A 1.5 kW air heater sits in a steel tube that the user can touch. Something has to lie between the heater's core and the tube, to keep mains voltage and some of the heat off the metal. 1,000 a year.

- Tube: inside Ø48, earthed.
- Core: ceramic, Ø45.4 and 76 mm long, with bare 230 V wires at both end faces; the wires reach about 600 °C.
- Lengthwise there are 86.4 mm between a soft silicone seal at the rear and an inward lip at the tube's front. The part should fill this length.
- A spring ring, Ø45, lies between core and lip and moves a little.
- The tube is slid over core and part from the front; both may need replacing.

At 600 °C with mains voltage close by, plastics are out. A ceramic tube this thin would crack when the tool is dropped. Mica sheet insulates, stands the heat and can be rolled.

There are 1.3 mm a side between core and tube. I use 0.6 mm of mica at Ø47.4 outside, which leaves 0.3 mm to the tube and 0.4 mm to the core, so both slide in and out by hand. The spring ring has 0.6 mm a side to move in.

The sleeve is 86.4 mm long, over 10 mm more than the core. It therefore also covers the bare wires at both ends, and seal and lip keep it in place without fasteners. It is cut as a strip, about 147 mm long, and rolled. The seam needs no joint, because the steel tube lets it spring open by 2 mm at most.

The model, in OpenSCAD:

```openscad
// Mica sleeve.

$fn = 96;

NOSE_S = 174;
TUBE_WALL = 1;
TUBE_END_S = 263;
GASKET = 1.6;
TUBE_FLANGE = 1.5;
TUBE_LENGTH = TUBE_END_S - TUBE_WALL - NOSE_S - GASKET - TUBE_FLANGE;
MICA_D = 47.4;
MICA_WALL = 0.6;
MICA_LENGTH = TUBE_LENGTH + TUBE_FLANGE;
outside = MICA_D;
inside = MICA_D - 2 * MICA_WALL;
length = MICA_LENGTH;

linear_extrude(height = length)
    difference() {
        circle(d = outside);
        circle(d = inside);
    }
```
